This is the housing of a microscope camera adapter. It joins camera to port and guides a sliding lens cell. Datum: optical axis, z = 0 at the lower end; angles from the focus pin.

- Port: Ø42 H7, face at z 6, clamp screw on a 30° dovetail flank.
- Camera: 20 N; C-mount male, 1"-32 UN, at most 4 mm long, shoulder at z 42.
- Cell: Ø31.95 × 28, lower end at z 3 ±1.1.
- Light: Ø20 clear above the cell.
- Focus pin: Ø7.96, radial, z 25, 0°, with an O-ring Ø8.3 outside, to be squeezed to about Ø8.
- Its keeper: dowel Ø2 × 12 upright at x 24.5, y 3.5, z 19.1 to 31.1; above it an M2.5 × 8 countersunk screw, head at z 40.
- Lock screw: M6 × 10, 60°, z 25, point at radius 15.4, pushing 400 N.
- Guide pin: Ø3 m6 × 16, 240°, z 28, radius 13.7 to 29.7, immovable.
- Within Ø70, under 210 g, ethanol-proof, dark inside.
- 2,000 a year.

Everything here centres on one axis, so I turn the body from 6061-T6 bar and anodise it black. Steel would be about three times as heavy, far over the limit. Guide bore, dovetail and port face are cut in one chucking.

The bore is Ø32 and 32.3 deep, which leaves 0.2 mm above the cell at full lift. A 10 µm coat takes 0.01 mm off it and leaves 0.04 mm of play. The dovetail is Ø41.94 for the same reason.

Ø60 gives a 14 mm wall, enough to hold the guide pin over 13.7 mm of its length. Its hole is 2.99 mm, a press fit. The focus pin's Ø8 hole opens to Ø8.6 above and below to lead the O-ring in. At its sides the drum's curve leaves almost no chamfer, so the ring is eased in there.

The keeper's 2.05 mm hole crosses the focus hole and carries the dowel above and below it. Its top 9 mm are tapped for the screw. A Ø7 recess, 5 deep, leaves less than 9 mm to tap for the lock screw.

The nose is 3.9 long, with a Ø24.2 relief so that the thread runs out before the shoulder. Its bore is Ø20.5.

CAD program (CadQuery, mm):

```python
"""Body. Dovetail's end on z = 0, focus hole along +x."""

import math
import cadquery as cq

EDGE, FINE_EDGE, LEAD_IN = 0.3, 0.2, 0.5  # broken edges
DRILL_POINT, JIG_DRILL_POINT = 140, 118
BODY_D, BODY_H, BODY_CHAMFER = 60, 34, 0.7
PORT_D = 42  # trinocular port, H7
DOVETAIL_D, DOVETAIL_H, DOVETAIL_LAND = PORT_D - 0.06, 6, 1.2  # ring dovetail, drops into the port and turns in it
NECK_D, DOVETAIL_ANGLE = 37, 30
SHOULDER_D, SHOULDER_H = 30, 2
NOSE_D = 25.4
NOSE_H = 3.9
NOSE_BORE, NOSE_CHAMFER, NOSE_RELIEF_D, NOSE_RELIEF_W = 20.5, 0.6, 24.2, 1.2
GUIDE_D, HEADROOM = 32, 0.2  # H7
NECK_Z = DOVETAIL_LAND + (DOVETAIL_D - NECK_D) / 2 / math.tan(math.radians(DOVETAIL_ANGLE))
TOP_Z = DOVETAIL_H + BODY_H
SHOULDER_Z = TOP_Z + SHOULDER_H
HEIGHT = SHOULDER_Z + NOSE_H
SCREW_Z = TOP_Z - 15
SCREW_SPREAD = 60
PIN_HOLE, LOCK_RECESS_D = 8, 7
PIN_MOUTH = PIN_HOLE + 2 * EDGE  # leads the O-ring in
LOCK_RECESS_DEPTH = 5
LOCK_D = 6
KEEPER_X, KEEPER_Y, KEEPER_MOUTH = 24.5, 3.5, 5.5
KEEPER_D = 2.5
KEEPER_PITCH = 0.45
KEEPER_TAPPED = 9
KEEPER_DRILLED = 20.8
GUIDE_PIN_D = 3
GUIDE_PIN_Z = 28
GUIDE_HEADING = SCREW_SPREAD + 180
GUIDE_PIN_HOLE = GUIDE_PIN_D - 0.01
CELL_L = 28
CELL_Z = 3
THROW = 1.1
GUIDE_DEPTH = CELL_Z + CELL_L + THROW + HEADROOM  # leaves the headroom above the cell at full lift


def radial(angle, r, z=SCREW_Z):
    """The plane that faces outward, r from the optical axis."""
    c, s = math.cos(math.radians(angle)), math.sin(math.radians(angle))
    return cq.Plane(origin=(r * c, r * s, z), xDir=(-s, c, 0), normal=(c, s, 0))


def rims(piece, *places):
    """The round edges at these (diameter, z)."""
    return piece.edges("%CIRCLE").filter(
        lambda e: any(math.dist((2 * e.radius(), e.Center().z), place) < 0.01 for place in places)
    )


def point_length(d, angle=DRILL_POINT):
    return d / 2 / math.tan(math.radians(angle / 2))


def drilled(d, depth, angle=DRILL_POINT):
    """The room of a blind hole below z = 0, with the drill's point."""
    return (
        cq.Workplane("XZ")
        .polyline([(0, 0), (0, -depth - point_length(d, angle)), (d / 2, -depth), (d / 2, 0)])
        .close()
        .revolve(360, (0, 0, 0), (0, 1, 0))
    )


dowel_hole = drilled(KEEPER_D - KEEPER_PITCH, KEEPER_DRILLED, JIG_DRILL_POINT)
lock_recess = drilled(LOCK_RECESS_D, LOCK_RECESS_DEPTH, JIG_DRILL_POINT)
thread_z = SHOULDER_Z + NOSE_RELIEF_W
outline = [(0, 0), (DOVETAIL_D, 0), (DOVETAIL_D, DOVETAIL_LAND), (NECK_D, NECK_Z), (NECK_D, DOVETAIL_H),
           (BODY_D, DOVETAIL_H), (BODY_D, TOP_Z), (SHOULDER_D, TOP_Z), (SHOULDER_D, SHOULDER_Z),
           (NOSE_RELIEF_D, SHOULDER_Z), (NOSE_RELIEF_D, thread_z), (NOSE_D, thread_z), (NOSE_D, HEIGHT), (0, HEIGHT)]
body = (
    cq.Workplane("XZ")
    .polyline([(d / 2, z) for d, z in outline])
    .close()
    .revolve(360, (0, 0, 0), (0, 1, 0))
)
# Light path and the cell's guide bore
body = body.cut(cq.Workplane("XY").circle(NOSE_BORE / 2).extrude(HEIGHT))
body = body.cut(cq.Workplane("XY").circle(GUIDE_D / 2).extrude(GUIDE_DEPTH))
body = rims(body, (BODY_D, DOVETAIL_H), (BODY_D, TOP_Z)).chamfer(BODY_CHAMFER)
body = rims(body, (NOSE_D, HEIGHT)).chamfer(NOSE_CHAMFER)
body = rims(body, (DOVETAIL_D, 0), (GUIDE_D, 0)).chamfer(LEAD_IN)
body = rims(body, (SHOULDER_D, SHOULDER_Z)).chamfer(EDGE)
body = rims(body, (NOSE_BORE, HEIGHT)).chamfer(FINE_EDGE)
# Reamed holes of the focus pin and the guide pin
body = (
    body.copyWorkplane(cq.Workplane(radial(0, BODY_D / 2)))
    .pushPoints([(0, 0)])
    .cskHole(PIN_HOLE, PIN_MOUTH, 90, depth=BODY_D / 2)
)
body = (
    body.copyWorkplane(cq.Workplane(radial(GUIDE_HEADING, BODY_D / 2, GUIDE_PIN_Z)))
    .pushPoints([(0, 0)])
    .hole(GUIDE_PIN_HOLE, BODY_D / 2)
)
# Tapped holes of the lock screw and the keeper screw
lock_plane = radial(SCREW_SPREAD, BODY_D / 2)
body = (
    body.copyWorkplane(cq.Workplane(lock_plane))
    .pushPoints([(0, 0)])
    .hole(LOCK_D, BODY_D / 2)
    .cut(cq.Workplane(obj=lock_recess.val().moved(lock_plane.location)))
)
body = (
    body.copyWorkplane(cq.Workplane("XY", origin=(0, 0, TOP_Z)))
    .pushPoints([(KEEPER_X, KEEPER_Y)])
    .cskHole(KEEPER_D, KEEPER_MOUTH, 90, depth=KEEPER_TAPPED)
    .cut(dowel_hole.translate((KEEPER_X, KEEPER_Y, TOP_Z)))
)

result = body
```
